A wafer polisher dresses its pad with an arm that swings on an upright post. The post's upper bearing sits in the mouth of a collar welded into the slurry basin, and this part must keep spray out of the collar's open top. Heights are from the deck under the basin, diameters about the post's axis.

- Fixed collar: 75 mm outside, 65 mm bore, rim at 76 mm.
- Fixed bearing housing inside it: 64 mm across, top at 80 mm.
- Post head: 61.92 mm across from 83 to 91 mm, then 57.6 mm up to its top face at 94 mm.
- A flat yoke is bolted on that face and covers the whole head. It must still seat there.
- The post comes up through the collar from below. This part goes on from above, before the yoke.
- It turns with the post, 90° at 60°/s, and touches nothing fixed.
- A splash ring stands 60 mm from the axis.
- Slurry of pH 2 to 11 at 20 to 50 °C, and hosing down.
- 30 a year.

Spray has to be kept out of a collar while the post inside it turns, so I use an overhanging skirt with no rubbing seal. It is turned from 316 tube: the shape is wholly round, 30 a year justify no mould, and 316 stands the slurry and the hosing.

The skirt is 87 mm outside and 79 mm in the bore, which leaves 2 mm all round the 75 mm collar. Its hem is at 70 mm, 6 mm below the collar's rim, so spray would have to climb that gap. Inside, the roof is at 83 mm, 7 mm above the rim and 3 mm above the bearing housing.

At 87 mm it could not pass the collar's 65 mm bore with the post, so it is a separate piece dropped on from above. A 62 mm bore centres it on the post head. Above that, a lip 2.9 mm thick, with a 58 mm bore, rests on the post's step and ends 0.1 mm below its top face. The yoke then keeps it from lifting, and adhesive makes it turn with the post.

A 3 mm lip, as thick as the step is deep, would have no play under the yoke: a lip a few hundredths too thick, or adhesive beneath it, would hold the yoke off the post. So the skirt's top is at 93.9 mm, not 94. I hold the lip to 2.9 ±0.05 mm and ask the post's designer to hold the step to 3 ±0.05 mm; the play is then 0 to 0.2 mm, and the yoke seats on the post. The adhesive goes only on the side of the post head, all round, so that it also shuts that joint to water.

The part in FreeCAD (millimetres):

```python
"""Pivot skirt. It hangs over the basin's collar and keeps the spray from the bearings; its lip is caught between post and yoke."""

import FreeCAD as App
import Part
from FreeCAD import Vector

PIVOT_COLLAR_D = 75
PIVOT_COLLAR_H = 76
PIVOT_SKIRT_DS = (PIVOT_COLLAR_D + 12, PIVOT_COLLAR_D + 4)
SKIRT_LIP_D = 58
SKIRT_LIP_H = 3
POST_HEAD_D = 62
POST_HEAD_T = 11
YOKE_Z = 94
LIP_PLAY = 0.1  # the lip is so much thinner than the post's step, so that the yoke seats on the post

(outside, bore), hem, lip, top = PIVOT_SKIRT_DS, PIVOT_COLLAR_H - 6, YOKE_Z - SKIRT_LIP_H, YOKE_Z - LIP_PLAY
profile = [
    (bore / 2, hem + 0.5), (bore / 2 + 0.5, hem),
    (outside / 2 - 0.5, hem), (outside / 2, hem + 0.5),
    (outside / 2, top - 1), (outside / 2 - 1, top),
    (SKIRT_LIP_D / 2, top), (SKIRT_LIP_D / 2, lip), (POST_HEAD_D / 2, lip),
    (POST_HEAD_D / 2, YOKE_Z - POST_HEAD_T + 0.5), (POST_HEAD_D / 2 + 0.5, YOKE_Z - POST_HEAD_T),
    (bore / 2, YOKE_Z - POST_HEAD_T),
]
wire = Part.makePolygon([Vector(r, 0, z) for r, z in profile + profile[:1]])

result = Part.Face(wire).revolve(Vector(0, 0, 0), Vector(0, 0, 1), 360)
Part.show(result)
```
